This part closes the top of a racing quadcopter's frame and carries its battery. It rests on six posts with M2 threads, at (±14, -48.4), (±12.5, -1) and (±13.7, 45), with x from the centreline to the aircraft's left and y aft.

The pack is 33 mm wide, weighs 84 g and lies from y -19 to 40. A 15 mm strap centred at y 17 goes round both pack and plate. In a crash the pack pulls upward with 53 N. A power plug, 15.6 x 8 mm with its two left corners cut off, comes up through the plate at (0, -42.5) and must not touch it. A radio receiver is taped underneath, near y -17.5. A visor is screwed on over the front posts; between them it dips to the plate's height, back to y -52.3. Between the rear posts a 7 mm aerial mast leans aft past the plate, and its front lies at y 47.8 at the plate's underside. Mass is tight; 400 a year.

The pack's pull sets the thickness. The strap lies between post rows 46 mm apart, so 53 N bends the plate with 53 x 18 x 28 / 46 = 581 N mm. On a section 28.6 x 1.5 mm that is 54 MPa, which phenolic laminate should bear once, though a crash test must show it. Frames that fly should have carbon and epoxy instead.

The waist is 28.6 mm wide, narrower than the pack, so the strap draws inward under it. The plate widens only round the posts. The plug's opening follows its keyed outline with at least 0.4 mm all round; its 0.8 mm corners suit a 1.5 mm router cutter. Only 2.2 mm of plate is left in front of it, a weak strip, so the plug's forces must go elsewhere.

There are also two lengthwise slots of 15 x 3 mm and two spare M2 holes beside the plug.

CAD program (CadQuery, mm):

```python
"""Top plate."""

import cadquery as cq

M2_CLEAR = 2.2
TOP_T = 1.5
FRONT_POST, MID_POST, REAR_POST = (14, -48.4), (12.5, -1), (13.7, 45)
WAIST_HALF = 14.3
STRAP_SLOT_X, STRAP_SLOT_Y, STRAP_SLOT = 5.8, -25.5, (15, 3)
XT_W = 15.6
XT_T = 8
XT_Y = -42.5


def pair(point):
    """A point and its mirror image across the aircraft."""
    return [point, (-point[0], *point[1:])]


def both_sides(corners):
    """The corners of one side, front to rear, closed by those of the other."""
    return [*corners, *[(-x, y, r) for x, y, r in reversed(corners) if x]]


def rounded(corners):
    """A wire through corners (x, y, radius)."""
    outline = cq.Wire.makePolygon([cq.Vector(x, y, 0) for x, y, _ in corners], close=True)
    face = cq.Face.makeFromWires(outline)
    for x, y, r in corners:
        if r:
            corner = min(face.Vertices(), key=lambda v: (v.Center() - cq.Vector(x, y, 0)).Length)
            face = face.fillet2D(r, [corner])
    return face.outerWire()


def xt_outline(play=0):
    """Section of an XT60 housing, keyed by two cut corners."""
    w, t, key = XT_W / 2 + play, XT_T / 2 + play, 2.4
    return [(-w, -t, 0.5), (w - key, -t, 0.5), (w, key - t, 0.5), (w, t - key, 0.5), (w - key, t, 0.5), (-w, t, 0.5)]


POSTS = [*pair(FRONT_POST), *pair(MID_POST), *pair(REAR_POST)]

side = [(7.5, -49.1, 1.2), (10.6, -52.7, 2), (18.3, -52.7, 4.2), (18.3, -45.4, 3), (WAIST_HALF, -41.5, 6),
        (WAIST_HALF, -6.5, 5), (16.6, MID_POST[1], 6), (WAIST_HALF, 4.5, 5),
        (WAIST_HALF, 38, 5), (17.5, 42.6, 3), (17.5, 48.6, 3.6), (10, 48.6, 3), (7, 46, 3)]

xt_opening = (
    cq.Workplane("XY")
    .add(rounded([(x, y, 0.8) for x, y, _ in xt_outline(0.4)]))
    .toPending()
    .extrude(TOP_T)
    .translate((0, XT_Y, 0))
)

plate = (
    cq.Workplane("XY")
    .add(rounded(both_sides(side)))
    .toPending()
    .extrude(TOP_T)
    .cut(xt_opening)
    .faces(">Z")
    .workplane(origin=(0, 0, 0))
    .pushPoints(pair((STRAP_SLOT_X, STRAP_SLOT_Y)))
    .slot2D(*STRAP_SLOT, 90)
    .cutThruAll()
    .pushPoints([*POSTS, *pair((11.3, -41.6))])
    .hole(M2_CLEAR)
)

result = plate
```
